This piece seats a vertical guide rail on a tower column; we need 120 a year. The column is mild steel tube with a 60 mm wide face, 4 mm walls and 8 mm outer corner radii. The rail is 23 mm wide and 840 mm long, centred on that face. Fourteen M6 screws at 60 mm pitch hold it, the outer ones 390 mm from its middle, and they reach 7 mm below its base. The carriages run 5.5 mm above the base. Each carriage pushes the rail sideways with about 1.3 kN and pulls it off with about 0.9 kN. The rail must end up straight although the tower is a weldment.

The column's 4 mm wall would hold M6 screws by only four turns, and a welded tower is not straight enough for a rail. A bar welded on solves both: it gives thread depth, and metal to mill after welding.

It is sawn from mild steel flat, which welds to the column without special filler. At 30 mm wide it leaves 7 mm of flat face on each side for the weld. At 860 mm it runs 10 mm past each end of the rail.

The milled seat leaves 10 mm of steel under the rail, tapped M6 right through. Along one edge stands a shoulder 3 mm high, against which the rail is pushed straight. It stays 2.5 mm below the passing carriages.

The model, in FreeCAD:

```python
"""Lift rail pad."""

import FreeCAD as App
import Part
from FreeCAD import Vector


def row(count, pitch):
    return [(k - (count - 1) / 2) * pitch for k in range(count)]


RAIL_25 = (23, 22, 16.6, 60, 6, 11, 9, 40, 5.5)
RAIL_SHOULDER = 3
LIFT_RAIL_HOLES = row(14, RAIL_25[3])
LIFT_PAD = (30, 10, 860)


def block(xs, ys, zs):
    """A box between limits."""
    return Part.makeBox(xs[1] - xs[0], ys[1] - ys[0], zs[1] - zs[0],
                        Vector(xs[0], ys[0], zs[0]))


def make_lift_rail_pad():
    """The rail's seat is at y = 0; the shoulder sets the rail straight."""
    width, t, length = LIFT_PAD
    pad = block((-width / 2, width / 2), (-RAIL_SHOULDER, t), (-length / 2, length / 2))
    seat = block((-width, RAIL_25[0] / 2), (-RAIL_SHOULDER - 1, 0), (-length, length))
    holes = [
        Part.makeCylinder(RAIL_25[4] / 2, t + 2, Vector(0, -1, z), Vector(0, 1, 0))
        for z in LIFT_RAIL_HOLES
    ]
    return pad.cut(seat).cut(holes)


result = make_lift_rail_pad()
Part.show(result)
```
